Between the body and head of a hand-posed desk robot, this part must let the head nod at least 20° and turn all round on it. The datum is the centre of a loose 22 mm ABS ball held in the body. That ball has an 8.2 mm hole from above, whose floor is 2 mm below the centre, and it already gives the lower swivel. The body's top is 7.9 mm above the datum and the head's underside 18.4 mm, each with a 15.8 mm opening. The head closes round a seat and pad for a second 22 mm ball, centred at 26.3 mm. A push of 5 N may reach the top of the head, 71.5 mm above the body, with the joint at its stop. Two a year, for offices.

The head can be closed round its ball, so I make that ball one with the rod. The lower end is a plain 8 mm rod, welded into the loose ball with acetone. An 8 mm rod in a 15.8 mm opening, 7.9 from the ball's centre, tilts about 24° before it meets the rim.

It is printed upright in ABS, on the rod's end, with support under the ball. That puts the layers across the rod, the weak way. The push gives 5 × 71.5 = 358 N mm, or about 7 MPa in the plastic. One poor layer could still part there and drop the head.

A hole 3.2 wide and 33 deep therefore takes a 3 × 32 steel pin, set in epoxy. The pin alone would see 358 / 2.65 = 135 MPa, which is easy for steel. A 0.5 fillet eases the corner where rod meets ball.

The part in build123d (millimetres):

```python
"""Neck. The centre of its ball in the torso at the origin; the head's ball is one with the rod."""

from build123d import *

PLAY = 0.2  # across the steel pin, for the epoxy
SPARE = 1  # the pin's hole is so much longer than the pin
LEAD_IN = 0.4
EDGE = 0.5
CORE_D, CORE_LENGTH = 3, 32  # ISO 2338 pin
BALL_D, ROD_D = 22, 8
ROD_SEAT = 2  # a rod that is welded into its ball ends so far past the centre
NECK_DEPTH = 7.9
NECK_GAP = 10.5
NECK_LENGTH = NECK_GAP + 2 * NECK_DEPTH
ON_BED = (Align.CENTER, Align.CENTER, Align.MIN)

with BuildPart() as neck:
    with Locations((0, 0, NECK_LENGTH)):
        Sphere(BALL_D / 2)
    with Locations((0, 0, -ROD_SEAT)):
        Cylinder(ROD_D / 2, NECK_LENGTH, align=ON_BED)
    fillet(neck.edges().filter_by(GeomType.CIRCLE).filter_by(lambda edge: abs(edge.radius - ROD_D / 2) < 0.01).sort_by(Axis.Z)[-1], EDGE)
    chamfer(neck.edges().sort_by(Axis.Z)[0], LEAD_IN)
    with Locations(Plane.XY.offset(-ROD_SEAT).reverse()):
        CounterSinkHole((CORE_D + PLAY) / 2, (CORE_D + PLAY) / 2 + LEAD_IN, CORE_LENGTH + SPARE, 90)

result = neck.part
```
